A robot's tool flange turns in a thin crossed roller bearing, 60 × 76 × 8 mm. The bearing's outer ring lies in a screwed-on cap and has to be pressed home from behind, by a piece resting in the wrist housing.

- Housing: 76 mm H7 seat, 3 mm deep; its floor is open inside 72 mm
- Cap: 76 mm H7 seat, with nominally 2 mm left behind the bearing
- The piece also centres the cap on the housing
- Nip on the outer ring: 0.02 to 0.04 mm
- The bearing's width alone scatters by 0.12 mm
- A 64 mm gear neck turns inside
- 1,500 a year, in grease

The scatter of 0.12 mm is several times the permitted nip, so no fixed length can serve every wrist. The ring is therefore turned long from C45 and ground to the length measured on its own bearing, cap and housing. Nominally that is 3 + 2 + 0.03 = 5.03 mm.

The outside is 75.98 mm. It slides into both H7 seats and lines the cap up with the housing. One outer edge has a slim lead-in, 0.3 mm long, for entering the seat.

The bore is 69 mm. This covers the whole floor between 72 and 76 mm and leaves 2.5 mm all round the turning gear neck. The ring is plain, without holes or steps, and only one face is ground.

CAD program (OpenSCAD, mm):

```openscad
// Clamp ring.

$fn = 240;

FLANGE_BEARING_X = 142;
FLANGE_BEARING_D = 76;
CLAMP_RING_X = 137;
NIP = 0.03;
CLAMP_RING_L = FLANGE_BEARING_X - CLAMP_RING_X + NIP;
CLAMP_RING_D = FLANGE_BEARING_D - 0.02;
CLAMP_RING_BORE = 69;
EDGE = 0.3;

rotate_extrude()
    polygon([
        [(FLANGE_BEARING_D - 0.6) / 2, 0],
        [CLAMP_RING_D / 2, EDGE],
        [CLAMP_RING_D / 2, CLAMP_RING_L],
        [CLAMP_RING_BORE / 2 + EDGE, CLAMP_RING_L],
        [CLAMP_RING_BORE / 2, CLAMP_RING_L - EDGE],
        [CLAMP_RING_BORE / 2, EDGE],
        [CLAMP_RING_BORE / 2 + EDGE, 0]
    ]);
```
